A motor's power leads come up through its housing and need a sealed, raised seat for their connector. Datum: the centre of the pad's underside.

- Below: a flat housing face with a 20 mm lead hole at the centre and M4 threads at ±21 mm across, ±23.5 mm along, cut right through into the motor. A 1 mm flat gasket lies between, to be squeezed to 0.8 mm.
- On the same face, 10 mm across and 20 mm to the rear, an earth screw and lug stand 6 mm high and must be covered.
- On top: a shell 20 box receptacle on a gasket of the same thickness and squeeze, flange 38.1 mm square, barrel 28.6 mm, four M3 x 10 on a 29.4 mm square. Its solder cups end 9.2 mm below the pad's top.
- Four 2.4 mm leads: three run straight up from the lead hole, and the earth lead bends inside at about 7.5 mm radius.
- Height: 40 mm at most.
- IP65, knocks on the plug; 600 a year.

This is a small hollow block, so I mill it from 6061-T6: 50 x 62 mm and 26 mm high.

From below, a room 30 x 52 mm and 16 mm high covers the lead hole and the earth screw, and lets the earth lead bend. It leaves a roof 10 mm thick. The M3 threads in that roof are 6.5 mm deep and their drill points stop short of the room, so they cannot leak.

The connector's opening is 29.6 mm, 1 mm over its barrel. A rim round the room, 1 mm wide and 0.8 mm high, lands on the housing and fixes the gasket's squeeze.

The four M4 screws run down outside the room, with at least 4.4 mm of wall between, at the room's rounded corners. Their heads sit in notches 4.5 mm deep, open to the sides. Along the pad they start 19.5 mm from the middle, and the connector's flange ends at 19.05 mm, so it clears them. The housing's threads lead into the motor, so a bonded seal 1 mm thick goes under each head, or water would run in past the screws. The heads are 4 mm high and then stand 0.5 mm above the pad's top.

The part in CadQuery (millimetres):

```python
"""Connector pad."""

import math
import cadquery as cq


def corners(x, y, centre=(0, 0)):
    return [(centre[0] + i * x, centre[1] + j * y) for i, j in ((1, 1), (-1, 1), (-1, -1), (1, -1))]


PITCH = {3: 0.5, 4: 0.7, 5: 0.8, 6: 1, 8: 1.25, 12: 1}
CLEAR = {3: 3.4, 4: 4.5, 5: 5.5, 6: 6.6, 8: 9}
GASKET_GAP = 0.8
LAND = 1
PAD_L = 62
PAD_W = 50
PAD_H = 26
PAD_R = 5
PAD_HOLES, PAD_SCREW, PAD_NOTCH_W, PAD_NOTCH_DEEP = corners(21, 23.5), 4, 8, 4.5
PAD_ROOM_W, PAD_ROOM_L, PAD_ROOM_R, PAD_ROOF, PAD_SHELL_DEEP = 30, 52, 6.5, 10, 6.5
SHELL_HOLES = {18: 27, 20: 29.4}
SHELL_BACK_D = {18: 25.4, 20: 28.6}
SHELL_SCREW = 3
SHELL_ROOM = 1


def tap_drill_depth(d, deep):
    return deep + 3 * PITCH[d]


def tapped(d, deep):
    """A blind tapped hole, down from z = 0."""
    r = d / 2
    drill_r = (d - PITCH[d]) / 2
    drill_deep = tap_drill_depth(d, deep)
    return (
        cq.Workplane("XZ")
        .polyline([
            (0, 0),
            (r, 0),
            (r, -deep),
            (drill_r, -deep),
            (drill_r, -drill_deep),
            (0, -drill_deep - drill_r / math.tan(math.radians(70))),
        ])
        .close()
        .revolve(360, (0, 0, 0), (0, 1, 0))
    )


def shell_holes(shell, centre):
    return corners(SHELL_HOLES[shell] / 2, SHELL_HOLES[shell] / 2, centre)


def pad_room(z, height, wider=0):
    return (
        cq.Workplane("XY", origin=(0, 0, z))
        .rect(PAD_ROOM_W + 2 * wider, PAD_ROOM_L + 2 * wider)
        .extrude(height)
        .edges("|Z")
        .fillet(PAD_ROOM_R + wider)
    )


top = cq.Workplane("XY", origin=(0, 0, PAD_H))

pad = (
    cq.Workplane("XY")
    .rect(PAD_W, PAD_L)
    .extrude(PAD_H)
    .edges("|Z")
    .fillet(PAD_R)
    .cut(cq.Workplane("XY").pushPoints(PAD_HOLES).circle(CLEAR[PAD_SCREW] / 2).extrude(PAD_H))
    .union(pad_room(0, -GASKET_GAP, LAND))
    .cut(pad_room(PAD_H - PAD_ROOF, -PAD_H))
)

# the screws' heads lie in notches, open to the sides
pad = pad.cut(
    top.pushPoints([(x + math.copysign(PAD_NOTCH_W / 2, x), y) for x, y in PAD_HOLES])
    .slot2D(2 * PAD_NOTCH_W, PAD_NOTCH_W)
    .extrude(-PAD_NOTCH_DEEP)
)
pad = pad.cut(top.circle((SHELL_BACK_D[20] + SHELL_ROOM) / 2).extrude(-PAD_ROOF))

shell_tap = tapped(SHELL_SCREW, PAD_SHELL_DEEP)
for x, y in shell_holes(20, (0, 0)):
    pad = pad.cut(shell_tap.translate((x, y, PAD_H)))

result = pad
```
